- Job: hold the folding arm of a spraying drone between two deck plates. 400 a year.
- Datum: the fold axis; x outward, z up.
- Decks: faces at z -14.5 and +27.5. M3 holes at y ±18.1: upper x -46 and -35, lower x -37.5 and -24. Two 3 mm dowels in the lower deck at x -47, same y. One M3 cover screw from above at x -20, y 18.1.
- Arm: 28 mm wide, 30 mm over its bushes, on a 6 mm pin. Round each bush a rubber washer, 18 mm across and 1.5 mm thick, rubs on the cheek and holds the unlocked arm where it is put; it needs a squeeze of 0.3 mm. Its toe lands 9.5 mm below the axis, within 22 mm of it. Its underside is also 9.5 mm from the axis.
- Flying, the arm points 6° up. It must stop after folding down 79°.
- Lock pin: 6 mm, along y, z 11, sliding from x -15 to -24.5; a 4 mm guide screw runs inward from it along x.
- Three 3.3 mm leads with 5.5 mm plugs pass inward at z -2.5, through a glued-in PVC bush, 12.9 mm outside and 11 mm inside, that keeps them off the metal.
- Load: 38 N m, arm tip upward. Outdoors, pesticide mist.

The arm needs a hard stop at both ends of its swing, so I mill a trough from 6061 and anodise it: two 5.8 mm cheeks, a 5 mm floor and a 5 mm back wall.

The gap between the cheeks is 30.4 mm, which leaves the bushes 0.4 mm of play and squeezes each rubber washer from 1.5 to 1.2 mm, and its mouth flares to guide the arm in. Lift presses the toe on the floor. At a lever of about 14 mm that is 38 / 0.014 = 2.7 kN, which the floor passes to the cheeks on both sides.

The floor ends 7.0 mm inboard of the axis. This edge meets the arm's underside after 79°, so no separate stop is needed.

Slots 6.1 mm high guide the lock pin in both cheeks. The back wall has a 13 mm hole for the leads' bush and a 4.3 mm one for the guide screw. Tapped M3 holes and reamed dowel seats take the decks. Windows open the cheeks and floor.

CAD program (FreeCAD, mm):

```python
"""Side root block."""

import math
import FreeCAD as App
import Part
from FreeCAD import Vector

LOWER_T = 1.5
FLOOR_Z, DECK_GAP = 487, 42
CEILING_Z = FLOOR_Z + DECK_GAP
PIVOT_Z = 501.5
PIVOT_D = 6
DIHEDRAL = 6
SIDE_FOLD = 79
BLOCK_W, FORK_W, BLOCK_BACK, BLOCK_WALL, BLOCK_NOSE = 42, 30.4, -51, 5, 10
FORK_LEAD, FORK_FLARE, BORE_LEAD = 2, 0.8, 0.4  # lead-ins for the tongue and the pin
BLOCK_BOTTOM, BLOCK_TOP = FLOOR_Z - PIVOT_Z, CEILING_Z - PIVOT_Z
CHEEK_Y = (BLOCK_W + FORK_W) / 4
TOP_SCREWS, BOTTOM_SCREWS, BLOCK_DOWELS = ([(x, side * CHEEK_Y) for x in row for side in (1, -1)] for row in ((-46, -35), (-37.5, -24), (-47,)))
DOWEL_D, DOWEL_L = 3, 6
DOME_STUD = (-20, CHEEK_Y)
TOE_DROP = 9.5
TOE_TOP = 8
RAMP = 6
LOCK_WEAR = 2
LOCK_X = -17
LOCK_D = 6
LOCK_TRAVEL = 7.5
LOCK_PLAY = 0.1
LOCK_Z = TOE_TOP + LOCK_D / 2 / math.cos(math.radians(RAMP))
GUIDE_D = 4
LEAD_WAY_D = 13
LEAD_WAY_Z = -2.5
CHEEK_WINDOW, FLOOR_WINDOW = (-38, 7, 13, 18), (-35, 0, 18, 22)  # middle and size
X, Y, Z = Vector(1, 0, 0), Vector(0, 1, 0), Vector(0, 0, 1)
PITCH = {3: 0.5, 4: 0.7, 5: 0.8}


def edges_along(shape, along):
    return [e for e in shape.Edges if (e.Vertexes[-1].Point - e.Vertexes[0].Point).cross(along).Length < 1e-6]


def rounded_box(size, middle, along, radius):
    box = Part.makeBox(size.x, size.y, size.z, middle - size * 0.5)
    return box.makeFillet(radius, edges_along(box, along))


def bore(d, length, at, along):
    return Part.makeCylinder(d / 2, length, Vector(*at), along)


def tapped(at, along, size, deep):
    core = round(size - PITCH[size], 1)
    return [bore(core, deep + 3 * PITCH[size], at, along), bore(size, deep, at, along)]


def dowel_seat(at, along, depth):
    return bore(DOWEL_D - 0.02, depth, at, along)


BLOCK_HOLES = [
    *[hole for z, way, places in ((BLOCK_TOP, -Z, [*TOP_SCREWS, DOME_STUD]), (BLOCK_BOTTOM, Z, BOTTOM_SCREWS)) for x, y in places for hole in tapped((x, y, z), way, 3, 7.5)],
    *[dowel_seat((x, y, BLOCK_BOTTOM), Z, DOWEL_L - LOWER_T) for x, y in BLOCK_DOWELS],
    bore(GUIDE_D + 0.3, BLOCK_WALL + 1, (BLOCK_BACK, 0, LOCK_Z), X),
    bore(LEAD_WAY_D, BLOCK_WALL + 1, (BLOCK_BACK, 0, LEAD_WAY_Z), X),
]


def stop_x(fold):
    """Where the floor ends whose edge stops an arm that is folded so far."""
    return -TOE_DROP * math.tan(math.radians((fold - DIHEDRAL) / 2))


fold = SIDE_FOLD

# side profile, across the whole width
outline = [(BLOCK_BACK, BLOCK_BOTTOM), (4, BLOCK_BOTTOM), (BLOCK_NOSE, -7), (BLOCK_NOSE, 7), (1, 22), (-11, BLOCK_TOP), (BLOCK_BACK, BLOCK_TOP)]
points = [Vector(x, -BLOCK_W / 2, z) for x, z in outline]
block = Part.Face(Part.makePolygon(points + points[:1])).extrude(Y * BLOCK_W)
block = block.makeFillet(5, [e for e in edges_along(block, Y) if e.CenterOfMass.x > BLOCK_BACK + 1])

# pivot bore
block = block.cut(bore(PIVOT_D, BLOCK_W, (0, -BLOCK_W / 2, 0), Y))

# slot for the lock
middle = Vector(LOCK_X + (LOCK_WEAR - LOCK_TRAVEL) / 2, -BLOCK_W / 2, LOCK_Z - LOCK_PLAY / 2)
half = X * ((LOCK_TRAVEL + LOCK_WEAR) / 2)
r = (LOCK_D + LOCK_PLAY) / 2
a, b = middle - half - Z * r, middle + half - Z * r
c, d = middle + half + Z * r, middle - half + Z * r
slot = Part.Wire([
    Part.LineSegment(a, b).toShape(),
    Part.Arc(b, middle + half + X * r, c).toShape(),
    Part.LineSegment(c, d).toShape(),
    Part.Arc(d, middle - half - X * r, a).toShape(),
])
block = block.cut(Part.Face(slot).extrude(Y * BLOCK_W))

# windows in the cheeks and in the floor
x, z, length, height = CHEEK_WINDOW
block = block.cut(rounded_box(Vector(length, BLOCK_W, height), Vector(x, 0, z), Y, 3))
x, y, length, width = FLOOR_WINDOW
block = block.cut(rounded_box(Vector(length, width, -BLOCK_BOTTOM), Vector(x, y, BLOCK_BOTTOM / 2), Z, 5.5))

# fork, with its floor cut off where it stops the arm
block = block.cut(rounded_box(Vector(80, FORK_W, DECK_GAP), Vector(BLOCK_BACK + BLOCK_WALL + 40, 0, DECK_GAP / 2 - TOE_DROP), Z, 5.5))
block = block.cut(Part.makeBox(40, FORK_W, DECK_GAP, Vector(stop_x(fold), -FORK_W / 2, -DECK_GAP / 2)))

# flared mouth of the fork
points = [Vector(x, side * (FORK_W / 2 + flare), BLOCK_BOTTOM) for side in (-1, 1) for x, flare in ((BLOCK_NOSE, FORK_FLARE), (BLOCK_NOSE - FORK_LEAD, 0))[::side]]
block = block.cut(Part.Face(Part.makePolygon(points + points[:1])).extrude(Z * DECK_GAP))

# lead-ins of the pivot bore
for side in (1, -1):
    block = block.cut(Part.makeCone(PIVOT_D / 2 + BORE_LEAD, PIVOT_D / 2 - BORE_LEAD, 2 * BORE_LEAD, Y * (side * BLOCK_W / 2), Y * -side))

for hole in BLOCK_HOLES:
    block = block.cut(hole)

result = block.removeSplitter()
Part.show(result)
```
